- The part is the closed electric circuit of an induction motor's rotor: two poles, 3.85 kW, 2,880 rpm.
- Core: Ø83.2 × 130 mm when finished, with 20 closed slots that twist 15° from end to end. Each slot spans radii of 25.7 to 40.8 mm, widens outward from 2.6 to 5.6 mm and has a section of 60 mm². The core's outside is ground after this part is in.
- Shaft: a Ø42 mm collar stands against the core's pump end.
- Room: it must pass a Ø84 mm stator bore. Beyond the core, 68 mm are free at the pump end and 41 mm at the fan end.
- Heat: 2,880 rpm at 50 Hz is 4% slip, which makes about 160 W (3,850 × 0.04 / 0.96), to be shed into the air inside the motor.
- Current: about 240 A in each bar at full load. The stator has 220 turns a phase, a winding factor of 0.96 and 3.8 A of load current: 6 × 220 × 0.96 × 3.8 / 20.
- The rotor is balanced by adding weight at both ends.
- The maker's die-casting cell runs only A380.
- 3,000 a year.

Twenty bars must be joined at both ends inside closed, twisted slots. Die casting straight into the core does that without a single joint. The alloy is 99.7% aluminium, which conducts twice as well as the A380 that the maker's own cell runs.

The rated speed hangs on that alloy. It has about 0.038 Ω mm²/m when hot, so at 240 A a bar the bars lose 95 W and the rings 67 W. That is about 160 W and 4% slip (160 / 4,010), which gives 2,880 rpm. Hot A380 has about 0.08 Ω mm²/m and would lose 200 W in the bars and 140 W in the rings. That is 8% slip (340 / 4,190): about 2,760 rpm, and twice the heat. Thicker rings wouldn't save it, as its bars alone lose more than 160 W. So the stacked cores go out to a foundry that casts rotors in 99.7% aluminium, and come back with the cage in them, ready for grinding.

- **End rings:** in a two-pole rotor with 20 bars a ring carries up to 3.2 times one bar's current, 1 / (2 sin 9°). Its section is therefore 19 × 7 = 133 mm², against 60 for a bar.
- **Ring edges:** the outer radius of 41 mm lies 0.6 mm below the finished core, so the grinding wheel misses it. The inner radius of 22 mm clears the shaft's collar by 1 mm.
- **Blades:** ten on each ring, 14 mm high and 4 mm thick, stir the air and shed heat.
- **Pegs:** ten of Ø4 × 6 mm between the blades take balancing washers.

With its blades the cage stands 21 mm beyond the core at each end.

The model, in CadQuery:

```python
"""Rotor cage. Bars and end rings of 99.7% aluminium, cast in one into the core."""

import cadquery as cq

CORE_L = 130
SLOTS = 24
SLOT_ANGLE = 360 / SLOTS
BARS, BAR_FROM, BAR_TO, BAR_NARROW, BAR_WIDE = 20, 27, 38, 2.6, 5.6
RING_IN, RING_OUT, RING_T, WAFTERS, WAFTER_L = 22, 41, 7, 10, 14
SKEW, PEG_D, PEG_L = SLOT_ANGLE, 4, 6
AFT = (1, 0, 0)


def skewed_bars():
    """The rotor's slots, which twist by one stator slot against noise and cogging."""
    narrow, wide = BAR_NARROW / 2, BAR_WIDE / 2
    bar = (
        cq.Workplane("YZ")
        .moveTo(BAR_FROM, -narrow)
        .lineTo(BAR_TO, -wide)
        .threePointArc((BAR_TO + wide, 0), (BAR_TO, wide))
        .lineTo(BAR_FROM, narrow)
        .threePointArc((BAR_FROM - narrow, 0), (BAR_FROM, -narrow))
        .close()
        .twistExtrude(CORE_L, SKEW)
    )
    bars = [bar.rotate((0, 0, 0), AFT, 360 * k / BARS).val() for k in range(BARS)]
    return cq.Workplane(obj=cq.Compound.makeCompound(bars))


def cage_end(x, way):
    """An end ring with its wafters, and pegs between them for balancing washers."""
    face_x = x + way * RING_T
    profile = (
        cq.Sketch()
        .polygon([
            (x, RING_IN),
            (x, RING_OUT),
            (x + way * 2.8, RING_OUT),
            (face_x, RING_OUT - 0.3),
            (face_x, RING_IN + 0.7),
            (x, RING_IN),
        ])
        .vertices(">X" if way > 0 else "<X")
        .fillet(1)
    )
    end = cq.Workplane("XY").placeSketch(profile).revolve(360, (0, 0, 0), (1, 0, 0))

    seat = cq.Plane((face_x, (RING_IN + RING_OUT) / 2, 0), (0, 1, 0), (way, 0, 0))
    section = cq.Sketch().rect(14, 4).vertices().fillet(1.5)
    wafter = cq.Workplane(seat).placeSketch(section).extrude(WAFTER_L, taper=3)
    peg = cq.Workplane(seat).circle(PEG_D / 2).extrude(PEG_L, taper=3)
    for k in range(WAFTERS):
        end = end.union(wafter.rotate((0, 0, 0), AFT, 360 * k / WAFTERS))
    for k in range(WAFTERS):
        end = end.union(peg.rotate((0, 0, 0), AFT, 360 * (k + 0.5) / WAFTERS))

    return (
        end.edges()
        .filter(lambda e: abs(e.Center().x - face_x) < 0.001 and e.Length() < 50)
        .fillet(1)
    )


cage = skewed_bars().union(cage_end(0, -1)).union(cage_end(CORE_L, 1))

result = cage
```
